Please design the left end board of a corner TV cabinet, 10,000 a year, for heated rooms. Datum: foot of the front edge at the inner face; x outward, y back, z up.

- Front post: against y = 0, outer edge at x = 16, with 6 mm dowel holes at x = 8, z = 130, 440 and 690.
- Top: underside at z = 762, dowel holes at x = 8, y = 56 and 120. A bolt hangs down at x = 8, y = 88, for a standard 15 mm cam centred at z = 728.
- Shelf and floor: butt on the inner face, centred at z = 520 and 89. Each has 6 mm dowels 10 mm proud at y = 56 and 120, and pilots for 4 mm screws at y = 24 and 152.
- Side plinth: outside, with pilots for 3.5 mm screws at y = 31 and 121, z = 46.5.
- Corner back: a flat sheet at 45 degrees, through x = 16, y = 170.

The board carries about 200 N downwards.

The board links six neighbours, and its load is small: 200 N on an end of nearly 3,000 mm² is under 0.1 N/mm². The joints set the thickness. A cam seat is 12.5 mm deep, so 16 mm of edge-glued pine leaves 3.5 mm outside it, and the outer face comes flush with the post.

The grain runs upright, along the 762 mm length. The rear edge is bevelled at 45 degrees, so the corner back lies flat on about 20 mm of wood. A 2 mm flat at the inner face replaces the feather edge, which would chip. With the bevel in the section, the board is planed in long lengths and sawn off square.

The router sinks the cam seat from the inside, where the customer can turn the cam. A jig bores the rest. The dowel holes are 21 mm deep in the edges and 11 mm in the face. The deck screws are countersunk outside and the plinth screws inside, so no heads show on the plinth.

The model, in CadQuery:

```python
"""Left side. The origin is the brief's datum, but x runs inward here, so the board lies at negative x."""

import cadquery as cq

WIDTH = 800
HEIGHT = 778
BOARD = 16  # top, sides, shelf and floor are edge-glued from staves, and drawn as one board each
STRIP_T = 18
OVERHANG = 20
SHELF_Z, FLOOR_Z = 528, 97  # upper faces
REAR, SHELF_CLIP = 324, 120  # rear edge of the shelf, and its 45 degree corners
LAND = 2  # flat left on the sharp edge of a bevel
PLINTH_H = 93
BODY_H = HEIGHT - BOARD
OUTER_X = WIDTH / 2 - OVERHANG
INNER_X = OUTER_X - BOARD
DIAGONAL = INNER_X + REAR - SHELF_CLIP  # |x| + y along the clipped corners
SIDE_D = DIAGONAL - OUTER_X  # post and side together, on the outer face
CAM_D = 15
CAM_DEPTH = 12.5
CAM_BOLT_L = 34
CAM_BOLT_HOLE = 8
DOWEL_D, DOWEL_L, DOWEL_FACE, DOWEL_ROOM = 6, 30, 10, 1  # DOWEL_FACE: length in the face of a board
CARCASS_SCREW, PLINTH_SCREW = (4, 40), (3.5, 30)
SIDE_DOWEL_Y, SIDE_SCREW_Y, SIDE_CAM_Y = (74, 138), (42, 170), 106
POST_DOWEL_Z = (130, 440, 690)
SIDE_PLINTH_PITCH = 90

# The side starts behind the post, so its own y is STRIP_T less than the cabinet's
dowel_y = [y - STRIP_T for y in SIDE_DOWEL_Y]
screw_y = [y - STRIP_T for y in SIDE_SCREW_Y]
cam_y = SIDE_CAM_Y - STRIP_T
plinth_y = [(SIDE_D + k * SIDE_PLINTH_PITCH) / 2 - STRIP_T for k in (-1, 1)]
deck_z = [z - BOARD / 2 for z in (SHELF_Z, FLOOR_Z)]
dowel_depth = DOWEL_L - DOWEL_FACE + DOWEL_ROOM

front = cq.Workplane("XZ")
top = cq.Workplane("XY", origin=(0, 0, BODY_H))
inner = cq.Workplane("YZ")
outer = cq.Workplane("ZY", origin=(-BOARD, 0, 0))

# The rear edge is bevelled to take the corner back
depth = SIDE_D - STRIP_T
side = (
    cq.Workplane("XY")
    .polyline([(0, 0), (-BOARD, 0), (-BOARD, depth), (-LAND, depth + BOARD - LAND), (0, depth + BOARD - LAND)])
    .close()
    .extrude(BODY_H)
)

# Dowels to the post and the top
side = (
    side.copyWorkplane(front)
    .pushPoints([(-BOARD / 2, z) for z in POST_DOWEL_Z])
    .hole(DOWEL_D, dowel_depth)
    .copyWorkplane(top)
    .pushPoints([(-BOARD / 2, y) for y in dowel_y])
    .hole(DOWEL_D, dowel_depth)
)

# Cam and its bolt from the top
side = (
    side.copyWorkplane(top)
    .pushPoints([(-BOARD / 2, cam_y)])
    .hole(CAM_BOLT_HOLE, CAM_BOLT_L - CAM_BOLT_HOLE / 2)
    .copyWorkplane(inner)
    .pushPoints([(cam_y, BODY_H - CAM_BOLT_L)])
    .hole(CAM_D, CAM_DEPTH)
)

# Dowels and screws to the shelf and the floor
side = (
    side.copyWorkplane(inner)
    .pushPoints([(y, z) for z in deck_z for y in dowel_y])
    .hole(DOWEL_D, DOWEL_FACE + DOWEL_ROOM)
    .copyWorkplane(outer)
    .pushPoints([(z, y) for z in deck_z for y in screw_y])
    .cskHole(CARCASS_SCREW[0] + 0.5, 2 * CARCASS_SCREW[0], 90)
)

# Screws to the side plinth
side = (
    side.copyWorkplane(inner)
    .pushPoints([(y, PLINTH_H / 2) for y in plinth_y])
    .cskHole(PLINTH_SCREW[0] + 0.5, 2 * PLINTH_SCREW[0], 90)
)

result = side
```
